On each side of a welding positioner, a 25 mm steel journal ends just outside its bearing. We need the piece that closes this pivot against grinding dust and keeps the head from sliding inward; it turns with the journal through 90°.

Taking the journal's end face as datum, the bearing's flange lies 0.3 mm behind it at one pivot and 1.5 mm at the other. The flange is 66 mm across and has screw recesses reaching out to 30.5 mm radius, which must be covered. The journal has a central M8 thread, 16 mm deep. Side force from the tilt gear is about 0.25 kN, or 0.9 kN when the head is wound hard into its stop. Make 600 a year.

A plain disc holds the head, but against dust it is only a shield. At 64 mm across it covers the screw recesses, which reach 61 mm, and stays 1 mm inside the flange's edge all round. Fine grinding dust can still get in through the gap behind it, above all at the pivot where this is 1.5 mm. Pack the gap with grease at both pivots on assembly, and wipe it out and renew it when it turns gritty.

It is parted off free-cutting steel bar at 3 mm thick, with a 9 mm hole for one M8 screw into the journal. A 16 mm screw then has 13 mm of thread in the journal, inside the 16 mm available. The screw clamps the disc against the journal's end, so the gap to the flange comes from the journal's length and needs no adjustment.

With a true journal, side force reaches the disc from the flange close around the journal, where the clamped centre supports it. The outer corners have a 0.5 mm chamfer because hands pass here. Both faces are flat, so the cap can go on either way round.

The model, in CadQuery:

```python
"""Pivot cap."""

import cadquery as cq

CLEAR = {3: 3.4, 4: 4.5, 5: 5.5, 6: 6.6, 8: 9, 10: 11}  # ISO 273 medium
CAP_D = 64
CAP_T = 3

result = (
    cq.Workplane("XY")
    .circle(CAP_D / 2)
    .extrude(CAP_T)
    .faces("|Z")
    .edges()
    .chamfer(0.5)
    .faces(">Z")
    .workplane()
    .hole(CLEAR[8])
)
```
